The leads of twenty-seven plugs hang straight down from the lower edge of an instrument's main board, and this part holds each of them so that a tug does not reach its plug. It is fixed to two M3 threaded bushes that stand 6 mm off a steel wall, 172 mm to either side of the middle and 14 mm below the board's edge; the plugs sit 12 mm apart, from 156 mm on one side to 156 mm on the other. Leads are fastened with narrow cable ties, a service hand may pull one down with 20 N, the space is dry, and we build 200 instruments a year.

The ties need a row of holes that matches the plugs, so this is a flat strip, laser-cut with all its holes at once. It is 354 × 10 mm, of 1.9 mm 5052-H32 aluminium, and powder-coated.

28 tie holes of 3.4 mm lie midway between the plugs and beyond the last ones, so each lead has a hole 6 mm away on either side and can be tied straight below its plug. Two more holes take the screws at the ends.

The strip stands on edge to the pull. 20 N at mid-span gives 20 × 344 / 4, or 1,720 N mm; at a hole 30 mm³ remain, so the stress is 57 MPa, well below yield. It is limber the other way: about 9 N straight out from the wall would bend it for good, so leads must be drawn downward.

CAD program (CadQuery, mm):

```python
"""Loom bar. Each lead is tied to it below its plug"""

import cadquery as cq

SHEET = 1.9
CLEAR = {2.5: 2.9, 3: 3.4, 4: 4.5, 5: 5.5}
LOOM_SCREWS = [(-172, 0), (172, 0)]
PLUG_NAMES = ["photometer", "filter motor", "lid sensor", "host", "supply", "temperature", "heater", "lamp", "fan", "carousel fork", "reaction fork", "reaction motor", "dosing fork", "dosing motor",
              "valves", "carousel motor", "water pump", "swing motor", "arm", "wash motor", "wash fork", "swing fork", "lift fork", "waste pump", "lift motor", "water level", "waste level"]
PLUGS = {name: 156 - 12 * k for k, name in enumerate(PLUG_NAMES)}  # along the main board's lower edge

result = (
    cq.Workplane("XY")
    .box(2 * LOOM_SCREWS[1][0] + 10, 10, SHEET, centered=(True, True, False))
    .edges("|Z")
    .fillet(3)
    .faces(">Z")
    .workplane(origin=(0, 0, 0))
    .pushPoints(LOOM_SCREWS + [(x + 6, 0) for x in (*PLUGS.values(), min(PLUGS.values()) - 12)])
    .hole(CLEAR[3])
)
```
